Reels of stretch film, up to 20 kg, are lowered by hand over a fixed upright post and turn on a bearing at its foot. Near the top, something must guide the card core on and then keep the reel from swaying. The post is 25 mm across, with an M8 thread 22 mm deep in its upper end. The core's bore is 76.2 mm, and its upper rim ends 104 mm above the post; nothing may stand out of it. Braking and film pull push sideways with up to 100 N, while the core slides round at up to 1.1 m/s. One per machine, 400 a year.

The post stands still and the card core turns round it, so this piece is a plain bearing as well as a guide. Acetal slides on dry card without grease that could soil the film. It is turned from rod, which suits 400 a year without a mould.

The body is 74.6 mm across, 0.8 mm smaller all round than the core: loose enough to drop a reel over, close enough to stop it swaying. A 20 mm chamfer narrows the top to 34.6 mm, so a heavy reel finds its way without careful aim. A 3 mm chamfer below keeps the core from catching when it is lifted off.

At 60 mm high, it ends 44 mm below the core's rim. A 9 mm hole takes the M8 screw. A 25 mm counterbore, 40 mm deep, sinks its head and a wide washer out of the core's way, and leaves a solid 20 mm floor to clamp on the post.

The model, in CadQuery:

```python
"""Top cone."""

import cadquery as cq

CLEAR = {3: 3.4, 4: 4.5, 5: 5.5, 6: 6.6, 8: 9, 10: 11, 12: 13.5, 16: 17.5}  # clearance holes
CONE_D = 75.6
CONE_H = 60
CONE_FLOOR = 20
WIDE_WASHER = (8.4, 24, 2)


cone = (
    cq.Workplane("XY")
    .circle(CONE_D / 2 - 0.5)
    .extrude(CONE_H)
    .faces(">Z")
    .edges()
    .chamfer(20)
    .faces("<Z")
    .edges()
    .chamfer(3)
    .faces(">Z")
    .workplane(origin=(0, 0, CONE_H))
    .cboreHole(CLEAR[8], WIDE_WASHER[1] + 1, CONE_H - CONE_FLOOR)
)

result = cone
```
